- The fixed journal on which a suspension arm of an orchard robot swings, through up to about 25°.
- Datum: the middle of the arm, on the pivot's axis.
- Arm: two plain bushes, 16 mm bore and 17 mm long, one at each side. Their flanges' outer faces lie at ±49 mm. The arm needs 0.2 to 0.3 mm of end float when clamped.
- Two thrust washers, 12 mm bore (its edge chamfered 0.2 mm) and 3.5 mm thick, are pressed on the ends and limit the float.
- An M10 bolt runs through and clamps washers and sleeve between two steel cheeks with 25 kN.
- Each bush presses with up to about 10 kN in a braked stop.
- Greased, but mud and water get near.
- 480 a year.

The clamp settles the material. Between the washer's bore and the running face's edge, the shoulder has only about 69 mm², so 25 kN presses it with 360 MPa. Quenched and tempered 420 stainless, with a yield point near 600 MPa, bears that and resists rust.

The shoulders are 98.3 mm apart, 0.3 more than the bushes' flanges. The bolt shortens the sleeve by 25,000 × 98.3 / (118 × 200,000) = 0.1 mm, which leaves 0.2 mm of float.

The 12.03 mm spigots hold the washers by a light press. They are 3.2 mm long, 0.3 short of the washers' outer faces, so the cheeks bear on the washers and never on the spigots.

The running face is 15.94 mm, for a free fit in the bushes, and the bore 10.2 mm. I turn the whole running face in one chucking, with the tailstock's centre in the bore, so both bushes run on one axis.

The model, in OpenSCAD:

```openscad
// Pivot sleeve, along z from one shoulder; the brief's datum, the middle of the arm, is at z = 49.15.

$fn = 96;

ARM_W = 96;
BUSH_BORE = 16;
BUSH_FLANGE = 1;
THRUST_T = 3.5;
THRUST_BORE = 12;
THRUST_GRIP = 0.03;
END_FLOAT = 0.3;
SLEEVE_L = ARM_W + 2 * BUSH_FLANGE + END_FLOAT;
SLEEVE_SPIGOT = THRUST_T - 0.3;
BOLT_BORE = 10.2;

function corner(p) = [p[0] / 2, p[1]];
function toward(a, b, distance) = a + distance * (b - a) / norm(b - a);

// The half section of a round piece, from [diameter, z]; a third number chamfers that corner.
module section(points) {
    n = len(points);
    polygon([
        for (i = [0 : n - 1])
            let (p = points[i],
                 here = corner(p),
                 before = corner(points[(i + n - 1) % n]),
                 after = corner(points[(i + 1) % n]))
            each len(p) > 2
                ? [toward(here, before, p[2]), toward(here, after, p[2])]
                : [here]
    ]);
}

run = BUSH_BORE - 0.06;
seat = THRUST_BORE + THRUST_GRIP;
end = SLEEVE_L + SLEEVE_SPIGOT;

rotate_extrude()
    section([
        [BOLT_BORE, -SLEEVE_SPIGOT],
        [seat, -SLEEVE_SPIGOT, 0.4],
        [seat, 0],
        [run, 0, 0.2],
        [run, SLEEVE_L, 0.2],
        [seat, SLEEVE_L],
        [seat, end, 0.4],
        [BOLT_BORE, end]
    ]);
```
